When our six-legged robot parks, it lowers itself onto four supports under its keel. Please design the support; one design serves all four places.

Datum: the pilot hole in the keel's flat underside, 1.75 mm wide and 8.3 mm deep, for a 2.2 mm thread-forming screw. Outboard is +x. A rib 1.2 mm thick and 9.6 mm wide across x stands 1.5 mm down from the keel at x = 8.5. The next support begins beyond x = -15, and the keel's edge is at x = 16.

Other fittings hang up to 26 mm below the keel and must stay 5 mm off the floor. The outboard side needs a flat for a bonded rubber bumper, 13 mm high and 8 mm wide.

The robot weighs 17 N at most and may land on one support first. Dry floors, sun. 12,000 a year.

The fittings ask for 26 + 5 = 31 mm of height; I take 32. A load of 17 N is small for a hollow ABS moulding with 1.6 mm walls, open at the top where the keel covers it. Plain ABS grows brittle in the sun, so it has to be a black, UV-stabilised grade.

One screw holds it. A tube in the middle has a 4.6 mm well from below, so the head bears 2 mm under the keel and a 9.5 mm screw still gets 7.5 mm into its hole. The keel's rib enters the hollow with about 0.6 mm to spare on each side, which limits turning about the screw to some 4 degrees.

The body is 14 mm wide and runs from x = -8.5 to 13.5. Its outboard face leans in by 16 degrees toward the floor and stays flat for about 18 mm, enough for the bumper. The lower corners have 7 mm rounds toward the robot's sides. Fore and aft, the way it walks, the lower edges have only 2.4 mm rounds: if the robot sits down while moving, the support slides on a smooth floor, but catches on a ledge of 2.4 mm or more.

Parting at the rim lets the core form the hollow, and the other half the screw well.

The model, in CadQuery:

```python
"""Belly rest. x = 0 is the keel's centre line, 15.5 mm inboard of the pilot hole that the brief measures from; z = 0 is the keel's underside."""

import math
import cadquery as cq

DRAFT = 1  # degrees, on moulded ribs, posts and walls, where no other is given
M2_CLEAR = 2.4
WELL_D = 4.6
WELL_BOSS_D = 7.2
WALL = 2
POD_WALL = 1.6
REST_T = 14
REST_SCREW_X = 15.5
REST_PROFILE = [(7, 0, 0), (7.8, -32, 7), (22, -32, 7), (28.6, -9, 5), (29, 0, 0)]


def peg(d, z0, z1, at=(0, 0), draft=DRAFT):
    """A round post or core pin, d across at z0, that narrows toward z1 (widens, if the draft is negative)."""
    h, base, way = abs(z1 - z0), cq.Vector(*at, z0), cq.Vector(0, 0, z1 - z0)
    if not draft:
        return cq.Solid.makeCylinder(d / 2, h, base, way)
    return cq.Solid.makeCone(d / 2, d / 2 - h * math.tan(math.radians(draft)), h, base, way)


def slab(x, y, z0, z1, draft=DRAFT):
    """A rib or pocket, x by y at z0, that narrows toward z1."""
    less = abs(z1 - z0) * math.tan(math.radians(draft))
    return (
        cq.Workplane("XY")
        .workplane(offset=z0)
        .rect(x, y)
        .workplane(offset=z1 - z0)
        .rect(x - 2 * less, y - 2 * less)
        .loft(ruled=True)
    )


def rounded_outline(points):
    """A closed outline on XZ through (x, y, corner radius); the first corner is sharp."""
    corners = [cq.Vector(p[0], p[1]) for p in points]
    outline = cq.Workplane("XZ").moveTo(corners[0].x, corners[0].y)
    for a, b, c, (_, _, r) in zip(corners, corners[1:], [*corners[2:], corners[0]], points[1:]):
        u, v = (a - b).normalized(), (c - b).normalized()
        back = r / math.tan(u.getAngle(v) / 2)
        start, end = b + u * back, b + v * back
        outline = outline.lineTo(start.x, start.y)
        if r:
            outline = outline.tangentArcPoint((end.x, end.y), relative=False)
    return outline.close()


def inside(profile, wall):
    """The same profile, moved sideways by wall; a negative wall moves REST_PROFILE inward."""
    points = [cq.Vector(p[0], p[1]) for p in profile]
    ways = [(b - a).normalized() for a, b in zip(points, points[1:])]
    moved = []
    for p, (_, _, r), u, v in zip(points, profile, [ways[0], *ways], [*ways, ways[-1]]):
        q = p + cq.Vector(u.y + v.y, -u.x - v.x) * (wall / (1 + u.dot(v)))
        moved.append((q.x, q.y, r and max(r + math.copysign(1, u.cross(v).z) * wall, 0.5)))
    return moved


def rest_body(wall=0):
    profile = inside(REST_PROFILE, -wall)
    if wall:
        profile[0], profile[-1] = (profile[0][0], 1, 0), (profile[-1][0], 1, 0)
    return (
        rounded_outline(profile)
        .extrude(REST_T, both=True)
        .intersect(slab(80, REST_T - 2 * wall, 2, -40))
        .edges()
        .filter(lambda e: abs(e.Center().y) > 3 and e.Center().z < -1)
        .fillet(2.4 - wall)
    )


def rest_well():
    return peg(WELL_D, -WALL, REST_PROFILE[1][1] - 1, (REST_SCREW_X, 0), -0.6)


result = (
    rest_body()
    .cut(rest_body(POD_WALL))
    .union(cq.Workplane(obj=peg(WELL_BOSS_D - 0.4, 0, REST_PROFILE[1][1] + 1.2, (REST_SCREW_X, 0), -0.6)))
    .cut(cq.Workplane(obj=rest_well()))
    .cut(cq.Workplane(obj=peg(M2_CLEAR, -3, 1, (REST_SCREW_X, 0), 0)))
)
```
